- Carries the mains units of a bench instrument, so that they can be wired and removed as a set.
- Datum: the standoff at the left front. Others stand at (x, y) = (0, 90), (50, 125), (230, 125) and (230, -3) mm. All are 12 mm long, rise 10.5 mm above the floor they are pressed into, and have M4 threads.
- A heat sink with six relays, 1.1 kg, is screwed down with M4 at x = 140 ± 120, y = -59 ± 38.5.
- A mounting rail with 1.3 kg of units is screwed down with M4 at x = 87 and 277, y = 57.
- Room: x from -38 to 305, y from -110 to 153.
- Static load; some 10 W of relay heat. Indoors, dry.
- 100 a year.

Both loads are screwed down from above, and nobody can hold a nut in the 10.5 mm below. The plate therefore has six 5.4 mm holes for pressed-in M4 nuts. Five 5.5 mm holes fit the standoffs with some play.

I chose 2 mm 5052 aluminium: light, a fair heat spreader, and bare because the bay is dry. It is laser cut and folded once.

The plate measures 315 x 244 mm and fits between the neighbouring units. The heat sink hangs in front of the foremost standoffs, with its weight about 56 mm out. Treated as a plain strip on standoffs 125 mm apart, the overhang sags 11 x 56² x (125 + 56) / (3 x 70,000 x 210), about 0.14 mm, so no extra support is needed there.

A 20 mm lip stands up along the right edge. It runs in the direction of the overhang and stiffens the plate when it is lifted out loaded.

CAD program (build123d, mm):

```python
"""Electrical plate. The brief's datum standoff stands at x = -410, y = 375; the plate's upper face is z = 0."""

from build123d import *

M5_FREE = 5.5
CLINCH_HOLE = 5.4
PLATE_T = 2
PLATE_X0 = -425
PLATE_X1 = -110
PLATE_Y0 = 268
PLATE_Y1 = 512
PLATE_LIP = 20
PLATE_POSTS = [(-410, 375), (-410, 465), (-360, 500), (-180, 500), (-180, 372)]
SINK_X = -270
SINK_Y = 316
SINK_SCREWS = [(x, y) for x in (-120, 120) for y in (-38.5, 38.5)]
DIN_X = -228
DIN_Y = 432
DIN_SCREWS = (-95, 95)


def level(z):
    return Plane.XY.offset(z)


def facing(y):
    return Plane.XZ.offset(-y)


def section(plane, points, t):
    """The section of a folded sheet: one face runs through the points, the metal lies to its right, the inside radius is t."""
    face = [Vector(p) for p in points]
    ways = [(b - a).normalized() for a, b in zip(face, face[1:])]
    rights = [Vector(w.Y, -w.X) for w in ways]
    back = [p + (m + n) * (t / (1 + m.dot(n))) for p, m, n in zip(face, rights[:1] + rights, rights + rights[-1:])]
    radii = [2 * t if a.cross(b).Z < 0 else t for a, b in zip(ways, ways[1:])]
    with BuildSketch(plane) as sketch:
        with BuildLine():
            FilletPolyline(*face, radius=radii)
            FilletPolyline(*back, radius=[3 * t - r for r in radii])
            Line(face[0], back[0])
            Line(face[-1], back[-1])
        make_face()
    return sketch.sketch


def fold(plane, points, t, length):
    """A folded strip, centred on the plane."""
    extrude(section(plane, points, t), amount=length / 2, both=True)


def rounds(plane, points, d):
    with BuildSketch(plane) as sketch:
        with Locations(*points):
            Circle(d / 2)
    return sketch.sketch


def pierce(plane, points, d):
    """Holes through the sheet that has one face on the plane."""
    extrude(rounds(plane, points, d), amount=3.1, both=True, mode=Mode.SUBTRACT)


PLATE_NUTS = [(SINK_X + x, SINK_Y + y) for x, y in SINK_SCREWS] + [(DIN_X + x, DIN_Y) for x in DIN_SCREWS]

with BuildPart() as plate:
    fold(facing((PLATE_Y0 + PLATE_Y1) / 2), [(PLATE_X0, 0), (PLATE_X1 - PLATE_T, 0), (PLATE_X1 - PLATE_T, PLATE_LIP)], PLATE_T, PLATE_Y1 - PLATE_Y0)
    pierce(level(0), PLATE_POSTS, M5_FREE)
    pierce(level(0), PLATE_NUTS, CLINCH_HOLE)

result = plate.part
```
